A servo motor's encoder and inner plugs sit in a round cavity at its rear end. This part closes the cavity and comes off for service.

Requirements, with heights from the cavity's rear face:

- Fit the 114 mm cavity mouth, which is smooth all round for 5.5 mm, and seal it against dust and drips with a 2 mm O-ring.
- Stay above the two wire windows that open in the cavity wall 5.5 mm below the face. Their soft sleeving stands 2.5 mm into the cavity.
- Use four M4 tapped holes on a 125 mm circle, at 45° to the centre lines.
- Clear the encoder, 50 mm across and ending 15 mm above the face.
- Stay inside the 142 mm octagon of the end shield.
- Come loose without damage after years at about 110 °C, when the seal may stick.
- Suit 3,000 motors a year.

The cover is a shallow lid with one accurate diameter. Die casting in A380 gives the thin shell and cored screw holes in one shot, and a lathe then cuts the flange face and spigot.

The roof is 2.5 mm thick and stands 20.5 mm above the joint, which leaves 3 mm over the encoder. A 5.5 mm spigot enters the cavity. It ends level with the upper edge of the wire windows, where it just meets their sleeving, so it must not be made longer. Its groove leaves 1.5 mm for the 2 mm cord, a 25 % squeeze, and the casting is still about 1.9 mm thick under the groove.

The 3.5 mm flange is 135 mm across, so it covers the screw circle and stays inside the octagon. Two notches under its edge, 9 mm wide and 1.5 mm high, take a blade to prise off a stuck cover. They lie outside the O-ring and do not break the seal.

CAD program (build123d, mm):

```python
"""Encoder cover."""

from functools import cache
from math import cos, radians, sin
from build123d import *

FLANGE = 144
SPIGOT_PLAY = 0.08
GROOVE_DEPTH = 1.5
GROOVE_W = 2.8
GROOVE_FROM = 1.5
LEAD_IN = 0.5
HOUSING_END = 176
REAR_L = 28
CAVITY_D = 114
MOTOR_L = 224.5
COVER_Z = HOUSING_END + REAR_L
COVER_D, COVER_FLANGE_T, COVER_WALL, COVER_SPIGOT_L, COVER_PCD = 135, 3.5, 2.5, 5.5, 125
PRY_W, PRY_H, PRY_R = 9, 1.5, 62.5  # two notches for a blade under the flange
DIE_STOCK = 0.5
CLEARANCE = {3: 3.4, 4: 4.5, 5: 5.5}
BASE = (Align.CENTER, Align.CENTER, Align.MIN)


def polar(radius, angle):
    return radius * cos(radians(angle)), radius * sin(radians(angle))


def turned(*corners):
    """A half section for a revolve about Z, from corners (radius, z) or (radius, z, fillet)."""
    with BuildSketch(Plane.XZ, mode=Mode.PRIVATE) as section:
        Polygon(*[corner[:2] for corner in corners], align=None)
        for *place, radius in (corner for corner in corners if len(corner) == 3):
            fillet(section.vertices().sort_by_distance(place)[0], radius)
    return section.sketch


def spigot_cut(diameter, face, length, way, reach):
    """What the lathe takes from round a spigot with an O-ring groove; it stands on z = face and points along way."""
    r, root = (diameter - SPIGOT_PLAY) / 2, diameter / 2 - GROOVE_DEPTH
    steps = [(reach, 0), (r, 0), (r, GROOVE_FROM), (root, GROOVE_FROM), (root, GROOVE_FROM + GROOVE_W), (r, GROOVE_FROM + GROOVE_W),
             (r, length - LEAD_IN), (r - LEAD_IN, length), (r - LEAD_IN, length + 2), (reach, length + 2)]
    return turned(*[(x, face + way * z) for x, z in steps])


COVER_SCREWS = [polar(COVER_PCD / 2, 45 + 90 * k) for k in range(4)]


def pry_notches():
    with BuildPart(mode=Mode.PRIVATE) as notches:
        with BuildSketch(Plane.XY.offset(-DIE_STOCK)):
            with PolarLocations(PRY_R + PRY_W / 2, 2):
                RectangleRounded(PRY_W, PRY_W, 1.5)
        extrude(amount=PRY_H + DIE_STOCK, taper=7)
    return notches.part


@cache
def cover_casting():
    height, skirt = MOTOR_L - COVER_Z, -COVER_SPIGOT_L - DIE_STOCK
    spigot, inside = CAVITY_D / 2 + DIE_STOCK, CAVITY_D / 2 - GROOVE_DEPTH - COVER_WALL + 0.5
    with BuildPart() as casting:
        revolve(turned((0, height), (inside + 1.5, height, 6), (inside + COVER_WALL + 0.3, COVER_FLANGE_T, 1.5), (COVER_D / 2 - 0.2, COVER_FLANGE_T, 1),
                       (COVER_D / 2, -DIE_STOCK), (spigot + 0.2, -DIE_STOCK), (spigot, skirt), (inside + 0.2, skirt),
                       (inside - 1, height - COVER_WALL, 3.5), (0, height - COVER_WALL)), Axis.Z)
        with Locations(*[(x, y, -DIE_STOCK) for x, y in COVER_SCREWS]):
            Cone(CLEARANCE[4] / 2, CLEARANCE[4] / 2 + 0.25, COVER_FLANGE_T + DIE_STOCK, align=BASE, mode=Mode.SUBTRACT)
        add(pry_notches(), mode=Mode.SUBTRACT)
    return casting.part


with BuildPart() as cover:
    add(cover_casting())
    revolve(spigot_cut(CAVITY_D, 0, COVER_SPIGOT_L, -1, FLANGE), Axis.Z, mode=Mode.SUBTRACT)
    split(bisect_by=Plane.XY.offset(-COVER_SPIGOT_L))

result = cover.part
```
